A battery drawer runs on two bought ball slides in a welded, painted bay. The slide needs a side space of 12.7 to 13.5 mm. The gap between the bay's wall and the drawer's side is 13.65 mm after painting, and welding moves it by up to 0.6 mm either way. We need a packing piece between each slide and the drawer, chosen at assembly.

The slide is 350 mm long. Four M4 screws pass through the packing into it, 110 mm apart, in a row centred on its length. The slide's face is 19 mm high, and the drawer's side ends 19 mm above the screws. The drawer weighs about 33 kg loaded. 200 a year.

The slide is happiest near the middle of its range, about 13.1 mm. From a nominal gap of 13.65 that asks for roughly 0.6 mm of packing, so the standard shim is 0.61 mm sheet and leaves 13.04.

The same part covers the spread. A bay that is 0.6 mm tight has 13.05 mm and needs no shim; one that is 0.6 mm wide has 14.25 and needs about 1.2. Only the sheet's thickness changes, never the outline.

I make it a strip of 350 x 20 mm, so it covers the slide's face over its full length and height, with metal round every screw. Four 4.5 mm holes let the M4 screws through, and these also hold the shim. The corners are rounded to 2 mm for the fitter's fingers.

The material is 304 stainless, laser-cut. It needs no coating, which would add to a thickness that matters.

The part in CadQuery (millimetres):

```python
"""Slide shim."""

import cadquery as cq

CLEAR = {3: 3.4, 4: 4.5, 5: 5.5, 6: 6.6, 8: 9, 10: 11}  # clearance holes, ISO 273
SLIDE_L = 350
SLIDE_SCREWS = (-165, -55, 55, 165)
SHIM = (SLIDE_L, 20, 0.61)  # picked from 0 to 1.21 thick, to suit the welded and coated bay

result = (
    cq.Workplane("XY")
    .box(*SHIM, centered=(True, True, False))
    .edges("|Z")
    .fillet(2)
    .faces(">Z")
    .workplane(origin=(0, 0, SHIM[2]))
    .pushPoints([(x, 0) for x in SLIDE_SCREWS])
    .hole(CLEAR[4])
)
```
